One shaft has to drive two reducers, one in each cheek of a robot's shoulder. All positions run along its axis from the middle of the fork, with the motor side negative.

- Ball bearing 25 × 52 × 15, from -300 to -285 mm.
- Spur gear with a 30.00 mm bore and an 8 mm keyway, from -274 to -252 mm, driven by two motors.
- Reducer inputs with 30.00 mm bores and 8 mm keyways, from -248 to -85 and from 85 to 248 mm.
- Between them, a rubber tube of 44 mm bore keeps cables off.

The reducers are already in place when the shaft comes in from the motor side. Peak torque at the gear is 246 N m, of which up to 155 N m goes to the far reducer. It turns at up to 2,950 rpm and reverses. We build 150 robots a year.

The shaft must slide through the near reducer to reach the far one. From -248 to +248 mm it therefore has a single diameter of 29.95 mm, a sliding fit in both inputs. A collar of 36 mm, 4 wide, stops it against the near input and also locates the gear. An M10 thread in the far end takes a screw and washer.

The gear's seat is 30.04 mm. That press fit carries the torque, and a short key backs it up. Each reducer gets a 45 mm key. At the far one, 155 N m puts 10.3 kN on about 37 × 3 mm, or 93 MPa. The bearing's seat is 25.012 mm.

It is turned from tempered 42CrMo4, with milled keyseats and ground seats. At 246 N m the 26 mm left inside a keyseat sees 71 MPa. The far end lags the near one by about half a degree at peak, which is nothing after the reducer.

The model, in CadQuery:

```python
"""A2 shaft."""

import math
import cadquery as cq

PRESS, PLAY, LEAD = 0.02, 0.05, 0.8  # interference, clearance of pilots and pins, lead-in chamfer
SEAT_FIT = 0.012
PITCH = {10: 1.5}
KEY, LONG_KEY = (8, 7, 18, 4), (8, 7, 45, 4)  # DIN 6885-1 A: wide, high, long, sunk
B6205 = (25, 52, 15)
MOTOR_SHOULDER = 22
PAIR_PLATE = 25
GEAR_W = 22
GEAR_STEP = 28
MESH = [MOTOR_SHOULDER + 1 + k * GEAR_STEP for k in range(3)]  # from a motor's flange to the three planes of gears
MAIN_SHAFT = 30
MAIN_SEAT = 260
PLATE_T = 20
MAIN_BACK = -12


def turn(profile, z=0):
    """Revolves (radius, height) points about the z axis."""
    return cq.Workplane("XZ", origin=(0, 0, z)).polyline(profile).close().revolve(360, (0, 0, 0), (0, 1, 0))


def tapped(z, d, depth):
    r, was = d / 2, (d - PITCH[d]) / 2
    end = -depth - 2 * PITCH[d]  # how far the drill goes past a blind thread
    return turn([(0, 0), (r, 0), (r, -depth), (was, -depth), (was, end), (0, end - was * math.tan(math.radians(31)))], z)


def stepped(start, steps):
    """A shaft's profile from (diameter, where that step ends); outer corners have a lead-in."""
    profile, last = [(0, start)], 0
    for k, (d, end) in enumerate(steps):
        after = steps[k + 1][0] if k + 1 < len(steps) else 0
        r = d / 2
        profile += [(r - LEAD, start), (r, start + LEAD)] if d > last else [(r, start)]
        profile += [(r, end - LEAD), (r - LEAD, end)] if d > after else [(r, end)]
        start, last = end, d
    return [*profile, (0, start)]


A2_MOTOR_Y = -(MAIN_SEAT + 2 * PLATE_T + PAIR_PLATE)
A2_GEAR_Y = A2_MOTOR_Y + MESH[1]
A2_SHAFT_END = MAIN_SEAT + MAIN_BACK
A2_SHAFT = stepped(
    A2_MOTOR_Y + PAIR_PLATE + 1,
    [
        (B6205[0] + SEAT_FIT, A2_MOTOR_Y + PAIR_PLATE + B6205[2]),
        (MAIN_SHAFT + 2 * PRESS, A2_GEAR_Y + GEAR_W),
        (36, -A2_SHAFT_END),
        (MAIN_SHAFT - PLAY, A2_SHAFT_END),
    ],
)
A2_KEYS = [(KEY, A2_GEAR_Y + GEAR_W / 2), (LONG_KEY, 45 - A2_SHAFT_END), (LONG_KEY, A2_SHAFT_END - 65)]

result = turn(A2_SHAFT).cut(tapped(A2_SHAFT_END, 10, 30))
for (wide, high, long, sunk), z in A2_KEYS:
    floor = cq.Workplane("YZ", origin=(MAIN_SHAFT / 2 - sunk, 0, z))
    result = result.cut(floor.slot2D(long, wide, 90).extrude(high))
```
